This is the upper half of an air-driven marking stylus. It hangs from a slide, feeds air to the piston and holds the nose that the piston runs in. Datum: the underside of the slide's plate, on the stylus axis.

The plate is 8 mm thick with an M12 × 1 thread right through. The air elbow has an M5 thread 4 mm long and needs a flat seat at least 8 mm across; its axis is 17 mm down, and it must end up facing the rear. The nose seats against the body 42 mm down. It has a 19.85 mm register 5 mm long, then an M18 × 1 thread, and ends 13.3 mm above the joint. A polyurethane ring, 18 × 6 × 2 mm, sits on top of it, squeezed by 0.3 mm, and must not fall out when the nose comes off. The nose must not work loose.

Air: 0.6 MPa, lightly oiled. Recoil: 68 N, over 200 times a second. 300 a year.

The port must face the rear, but a thread stops where it likes. So the M12 × 1 stem screws 7 mm into the plate until the port is right, and a lock nut holds it there; the stem is 9.5 mm long below the plate, for a 6 mm nut.

Below it a 20 mm neck has two flats 17 mm apart, for a spanner and as the elbow's seat. The M5 port meets a 4 mm airway down the axis.

The chamber is 15 mm deep, so the nose's 13.3 mm leaves 1.7 mm for the 2 mm ring: the 0.3 mm squeeze. A relief 18.4 mm wide and 2.4 mm high lets the ring tuck behind the thread, which keeps it in.

The barrel is 32 mm across. That leaves 6 mm of wall round the 20 mm register, a good length of thread for the M3 set screw that locks the nose. C45 turns well and holds its threads under the blows. It is nickel plated, 5 µm, against moist air.

CAD program (CadQuery, mm):

```python
"""Stylus body."""

import math
import cadquery as cq

PITCH = {2: 0.4, 3: 0.5, 4: 0.7, 5: 0.8, 8: 1.25}  # ISO 261 coarse
DRILL_POINT = 0.5 / math.tan(math.radians(59))  # cone of a 118 degree drill, in diameters
RUN_OUT = 3  # pitches drilled beyond a blind thread
NECK_D, NECK_H, BARREL_D, BODY_H, BARREL_BEVEL, BARREL_EDGE = 20, 25, 32, 42, (2.5, 4), 1
STEM_THREAD, STEM_TOP, STEM_DOWN = 12, 7, 9.5  # screwed into the stylus plate until the port looks to the rear, and locked by a nut
NECK_FLATS, FLAT_DOWN, PORT_DOWN, PORT_THREAD, PORT_TAP = 17, 24, 17, 5, 5.5
AIRWAY_D, AIRWAY_L = 4, 13
REGISTER_D = 20
REGISTER_L = 5.5
NOSE_THREAD = 18
THREAD_LEAD = 0.6
RELIEF_W = 2
RELIEF_DEPTH = 0.8
CHAMBER_DEPTH, CHAMBER_RELIEF_D, CHAMBER_RELIEF_W, MOUTH = 15, 18.4, 2.4, 0.5
LOCK_UP = 3


def turned(profile):
    """A solid of revolution about z through (radius, z) points."""
    return cq.Workplane("XZ").polyline(profile).close().revolve(360, (0, 0), (0, 1))


def drilled(d, depth):
    """The room of a blind drilled hole, from z = 0 down."""
    return turned([(0, 0), (d / 2, 0), (d / 2, -depth), (0, -depth - d * DRILL_POINT)])


def tapped(d, depth):
    """The room of a blind tapped hole, from z = 0 down."""
    core, floor = d - PITCH[d], depth + RUN_OUT * PITCH[d]
    return turned([(0, 0), (d / 2, 0), (d / 2, -depth), (core / 2, -depth), (core / 2, -floor), (0, -floor - core * DRILL_POINT)])


stem, neck, barrel, floor = STEM_THREAD / 2, NECK_D / 2, BARREL_D / 2, CHAMBER_DEPTH - BODY_H
register, thread, relief = REGISTER_D / 2, NOSE_THREAD / 2, CHAMBER_RELIEF_D / 2

body = turned([(0, STEM_TOP), (stem - THREAD_LEAD, STEM_TOP), (stem, STEM_TOP - THREAD_LEAD), (stem, RELIEF_W - STEM_DOWN),
               (stem - RELIEF_DEPTH, RELIEF_W - STEM_DOWN), (stem - RELIEF_DEPTH, -STEM_DOWN), (neck - MOUTH, -STEM_DOWN), (neck, -STEM_DOWN - MOUTH),
               (neck, -NECK_H), (barrel - BARREL_BEVEL[0], -NECK_H), (barrel, -NECK_H - BARREL_BEVEL[1]),
               (barrel, BARREL_EDGE - BODY_H), (barrel - BARREL_EDGE, -BODY_H), (0, -BODY_H)])
chamber = turned([(0, -BODY_H), (register + MOUTH, -BODY_H), (register, MOUTH - BODY_H), (register, REGISTER_L - BODY_H), (thread, REGISTER_L - BODY_H),
                  (thread, floor - CHAMBER_RELIEF_W), (relief, floor - CHAMBER_RELIEF_W), (relief, floor), (0, floor)])
flats = (
    cq.Workplane("XY", origin=(0, 0, -FLAT_DOWN))
    .pushPoints([(0, side * (NECK_FLATS + NECK_D) / 2) for side in (-1, 1)])
    .rect(NECK_D, NECK_D)
    .extrude(FLAT_DOWN)
)
airway = drilled(AIRWAY_D, AIRWAY_L).rotate((0, 0, 0), (1, 0, 0), 180).translate((0, 0, floor))
# M5 air port
port = tapped(PORT_THREAD, PORT_TAP).rotate((0, 0, 0), (1, 0, 0), -90).translate((0, NECK_FLATS / 2, -PORT_DOWN))
# the set screw that locks the nose
lock = cq.Workplane("YZ", origin=(0, 0, LOCK_UP - BODY_H)).circle(3 / 2).extrude(barrel + 1)

result = body.cut(chamber).cut(flats).cut(airway).cut(port).cut(lock)
```
